The electronics box of a survey boat needs a lid that also serves as a shelf. The box's base has a floor and two long side walls, and is open at both ends; it is 214 mm long and 140 wide. Four M4 pillars, 45 mm high, stand on its floor 100 mm fore and aft of the centre and 61 to each side. On top go a network switch of 180 g, with M4 threads 30 and 80 mm ahead of the centre, and a computer of 650 g, with threads 5 and 75 mm aft, 60 to each side. Everything comes out through a hatch 239 mm long and 210 wide. The hull is closed but damp. One per boat, 100 a year.

The base leaves both ends open, so the lid closes them: a flat top with an end wall bent down at each end, a plain U. Two bends in 1.52 mm aluminium 5052 make it, and the folded ends stiffen the shelf across the box.

It is 220 mm long and 140 wide, so the end walls pass outside the base with about 1.6 mm to spare, and the lid still fits the hatch. The walls are 45 mm deep, like the pillars, and reach down to the base's floor.

The load is only 0.83 kg, and the top rests on all four pillars. Ten 4.5 mm holes serve the pillars and the two units. The units are screwed from below, so lid, switch and computer lift off together once four screws and the cables' plugs are out. The sheet stays bare, as 5052 resists damp.

The model, in CadQuery:

```python
"""Box lid. Top and end walls; z = 0 is its underside."""

import cadquery as cq

BOX = (220, 140, 45)
BOX_T = 1.52
BOX_R = 1.6
PILLARS = [(x, y) for x in (-100, 100) for y in (-61, 61)]
FOUR = [(-1, -1), (-1, 1), (1, -1), (1, 1)]
UNITS = {  # what it stands on, size, places there, screw holes (in ears beside the case, or tapped underneath), terminals (x, y, diameter), fins
    "Pack fuse block": ("panel", (120, 50, 38), [(-18, 46)], [(-67, 0), (67, 0)], [(x, 12, 16) for x in (-42, -7, 28)] + [(-9, -15, 12), (46, -15, 12)], 0),
    "Contactor": ("panel", (64, 46, 38), [(-45, -8)], [(-39, 0), (39, 0)], [(18, 6, 14), (-18, 6, 14), (8, -15, 7)], 0),
    "Battery monitor": ("panel", (40, 30, 38), [(-58, -56)], [(-27, 0), (27, 0)], [(-10, 5, 12), (10, 5, 12), (0, -9, 6)], 0),
    "Motor fuse block": ("panel", (64, 46, 38), [(28, -58)], [(-39, 0), (39, 0)], [(-22, 12, 12), (0, 12, 12), (19, -12, 16), (-22, -12, 16), (20, 12, 10)], 0),
    "Shunt regulator": ("panel", (56, 34, 38), [(52, -12)], [(-35, 0), (35, 0)], [(-4, 0, 10)], 0),
    "Control breaker": ("panel", (30, 34, 36), [(78, 40)], [(0, -24), (0, 24)], [(0, 8, 10), (0, -8, 10)], 0),
    "Motor controller": ("spreader", (76, 56, 24), [(0, -31), (0, 31)], [(-48, 0), (48, 0)], [(-16, 13, 16), (16, 13, 16), (0, 19, 6)], 0),
    "Sonar interface": ("frame", (84, 140, 56), [(14, 0)], [(30 * a, 45 * b) for a, b in FOUR], [(15, 0, 16), (-20, -55, 10), (15, -55, 10), (-20, 55, 8)], 0),
    "Satellite receiver": ("box", (42, 100, 10), [(46, 0)], [(0, -40), (0, 40)], [(-12, 42, 6), (-2, 42, 6), (-12, -34, 6), (10, 42, 6)], 0),
    "Radio": ("box", (36, 100, 10), [(88, 0)], [(0, -40), (0, 40)], [(-12, -42, 6), (-12, 42, 6), (-4, -42, 6), (-4, 42, 6), (-10, -8, 6), (-10, -22, 8)], 0),
    "Network switch": ("lid", (74, 76, 28), [(-55, 0)], [(-25, 0), (25, 0)], [(x, -24, 10) for x in (-24, -8, 8, 24)] + [(-24, 24, 8)], 0),
    "Computer": ("lid", (100, 150, 36), [(40, 0)], [(35 * a, 60 * b) for a, b in FOUR], [(-40, 64, 8), (-40, -64, 10), (-20, -64, 8)], 14)}


def units_on(*floors):
    return [name for name, row in UNITS.items() if row[0] in floors]


def unit_holes(*names):
    return [(x + u, y + v) for name in names for x, y in UNITS[name][2] for u, v in UNITS[name][3]]


x = BOX[0] / 2 - BOX_T
inside = (
    cq.Workplane("XY", origin=(0, 0, -BOX[2]))
    .box(2 * x, BOX[1], BOX[2], centered=(True, True, False))
    .edges("|Y and >Z")
    .fillet(BOX_R)
)
lid = (
    cq.Workplane("XY", origin=(0, 0, -BOX[2]))
    .box(BOX[0], BOX[1], BOX[2] + BOX_T, centered=(True, True, False))
    .edges("|Y and >Z")
    .fillet(BOX_R + BOX_T)
    .cut(inside)
    .faces(">Z")
    .workplane(origin=(0, 0, 0))
    .pushPoints(PILLARS + unit_holes(*units_on("lid")))
    .hole(2 * 2.25)
)

result = lid
```
